Each triangular track of a small rover needs a plate on its body side that holds everything in line. Positions are (y, z) in mm from the ground below the drive axis, y to the rear.

- Gearmotor: axis at (0, 109), pilot 7 in diameter, two M3 face screws 17 apart; up to 1 N m.
- Idler axles: M4, at (±76.4, 40.2). The rear one must shift 5 each way along y.
- Skid: 6 mm pegs at (±38, 28).
- Spacers to an outer plate: M3, at (44, 62) and (-6, 35).
- Body flange, from y = -43 to 19, reaching down to z = 78 as far back as y = 3 and rising from there to z = 86 at its rear end: M3 at (-37, 86), M5 at (-6, 85), and 3 mm dowels fixed in this plate at (-28, 84) and (8, 87).
- The track's hinges pass 22.4 from each wheel axis, and on the sloping runs may sag 5 further in.
- A knock of 50 N sideways, at z = 22.

4,000 a year, for left and right.

All these interfaces lie in one plane, so a flat plate does it, and since either face can meet the body, it serves left and right. With no bends I can use 6061-T6, 2 mm thick and laser-cut.

The outline runs 20 mm outside the wheel axes, the rear one taken at its foremost, which leaves 2.4 mm to the passing hinges. On each sloping run the edge falls in by 5 mm at the middle, so the slack track clears it there by the same 2.4 mm.

Drawn from mid-slot, (76.4, 40.2), the plate would not allow the rear axle its full shift: 5 mm forward, the hinges would run 2.6 mm into the plate's rear end. So the rear end and the sloping edge above it are drawn from the axle's foremost place, (71.4, 40.2). That keeps the 2.4 mm all along the slot and leaves 7.7 mm of metal behind it.

Windows lighten the plate. The weakest line is just under the body flange, where about 74 mm of metal is left. The knock gives 50 x 54 = 2,700 N mm there, 55 MPa if all of it shares the load, against a yield of about 275. Only about 18 mm of that metal stands under the flange, between its ends, and half of this is at the rear, where the flange's edge rises; if this took the whole moment, it would see 2,700 / (18 x 2² / 6) = 225 MPa, which still holds, but with little to spare.

The rear axle gets a slot 14.5 mm long and the front one a round hole. The dowel holes are reamed to 2.98 mm, so that the pins press in and stay with the plate.

The part in build123d (millimetres):

```python
"""Inner frame, drawn flat: x and y here are y and z on the rover, from the same origin."""

import math
from build123d import *

SIDES = (-1, 1)  # left, right
SHEET = 2
M3_CLEAR = 3.4
M4_CLEAR = 4.5
M5_CLEAR = 5.5
PITCH = 24
PAD_T = 2
LUG_H = 2.5
BRIDGE_Z, BRIDGE_T = 4.5, 1.5
PAD_Z = BRIDGE_Z + BRIDGE_T
TREAD_Z = PAD_Z + PAD_T + LUG_H
TEETH = 7
TOOTH = 360 / TEETH
WHEEL_R = PITCH / 2 / math.sin(math.radians(TOOTH / 2))
NOSE_ANGLE, SAG_ANGLE, GROUND_LINKS = 2, 4, 6
SAG_STEPS = (1.5, 0.5, -0.5, -1.5)
SKID_DROP = 2


def polar(centre, r, degrees):
    return (centre[0] + r * math.cos(math.radians(degrees)), centre[1] + r * math.sin(math.radians(degrees)))


LIFT_ANGLE = math.degrees(math.asin((SKID_DROP + polar((0, WHEEL_R), WHEEL_R, NOSE_ANGLE - TOOTH)[1]) / PITCH))  # of the link between skid and idler
REAR_IDLER = polar(polar((GROUND_LINKS * PITCH / 2, TREAD_Z), PITCH, LIFT_ANGLE), -WHEEL_R, NOSE_ANGLE - TOOTH)
FRONT_IDLER = (-REAR_IDLER[0], REAR_IDLER[1])
RUN_FOOT = polar(REAR_IDLER, WHEEL_R, NOSE_ANGLE + TOOTH)
RUN_CHORD = sum(PITCH * math.cos(math.radians(k * SAG_ANGLE)) for k in SAG_STEPS)
RUN_ANGLE = math.degrees(math.acos((polar((0, 0), WHEEL_R, 90 - TOOTH)[0] - RUN_FOOT[0]) / RUN_CHORD))
DRIVE = (0, polar(polar(RUN_FOOT, RUN_CHORD, RUN_ANGLE), -WHEEL_R, 90 - TOOTH)[1])
FRAME_R = 20
WINDOW_R = 2
FRAME_WAIST = 5  # the inner frame's upper edges fall in so far at mid-run, clear of the slack track
FRAME_WINDOWS = [
    [(-70, 34), (-58, 34), (-61, 68), (-84, 47), (-70, 47)],
    [(-45, 34), (-15, 34), (-52, 78)],
    [(10, 32), (10, 77.5), (-36.5, 77.5)],
    [(20, 34), (36, 34), (36, 64), (20, 79)],
]
SPACERS = [(44, 62), (-6, 35)]
FLANGE_SCREW, FLANGE_BOLT = (-37, 86), (-6, 85)  # driven from outside into clinch nuts, where a straight driver reaches
DOWELS = [(-28, 84), (8, 87)]
DOWEL_SEAT = 2.98
TENSION = 5  # the rear axle slides so far each way
REAR_FOREMOST = (REAR_IDLER[0] - TENSION, REAR_IDLER[1])  # the rear end is drawn from here, so the track clears it all along the slot
SKID_PEG_Y = 38
SKID_PEG_Z = 28
PEG_HOLE = 6.2
SKID_PEGS = [(side * SKID_PEG_Y, SKID_PEG_Z) for side in SIDES]
MOTOR_PILOT_HOLE = 7.3
MOTOR_SCREW_R = 8.5


def shifted(points, by):
    return [(x + by[0], y + by[1]) for x, y in points]


def mirrored(points):
    return [(-x, y) for x, y in points[::-1]]


def drill(places, d):
    """Holes along z through the piece that is being built."""
    with Locations(*places):
        Hole(d / 2)


MOTOR_SCREWS = [(side * MOTOR_SCREW_R, 0) for side in SIDES]


def frame_plate(upper_corners, margin, openings):
    with BuildPart() as plate:
        with BuildSketch():
            Polygon(FRONT_IDLER, REAR_FOREMOST, *upper_corners, align=None)
            offset(amount=margin)
            with BuildSketch(mode=Mode.SUBTRACT) as windows:
                for corners in openings:
                    Polygon(*corners, align=None)
                fillet(windows.vertices(), WINDOW_R)
            with Locations(REAR_IDLER):
                SlotCenterToCenter(2 * TENSION, M4_CLEAR, mode=Mode.SUBTRACT)
        extrude(amount=SHEET)
        drill([FRONT_IDLER], M4_CLEAR)
        drill(SPACERS, M3_CLEAR)
        drill(SKID_PEGS, PEG_HOLE)
    return plate.part


def waist(rear_axle):
    """The corner at mid-run between a rear axle and the drive, where the edge falls in."""
    run = Edge.make_line(rear_axle, DRIVE)
    return tuple(run @ 0.5 + FRAME_WAIST * (run % 0.5).rotate(Axis.Z, 90))[:2]


with BuildPart() as frame:
    # the front axle is fixed, so the front edge mirrors the run from mid-slot
    add(frame_plate([waist(REAR_FOREMOST), DRIVE, *mirrored([waist(REAR_IDLER)])], FRAME_R, FRAME_WINDOWS))
    drill([DRIVE], MOTOR_PILOT_HOLE)
    drill([FLANGE_SCREW, *shifted(MOTOR_SCREWS, DRIVE)], M3_CLEAR)
    drill([FLANGE_BOLT], M5_CLEAR)
    drill(DOWELS, DOWEL_SEAT)

result = frame.part
```
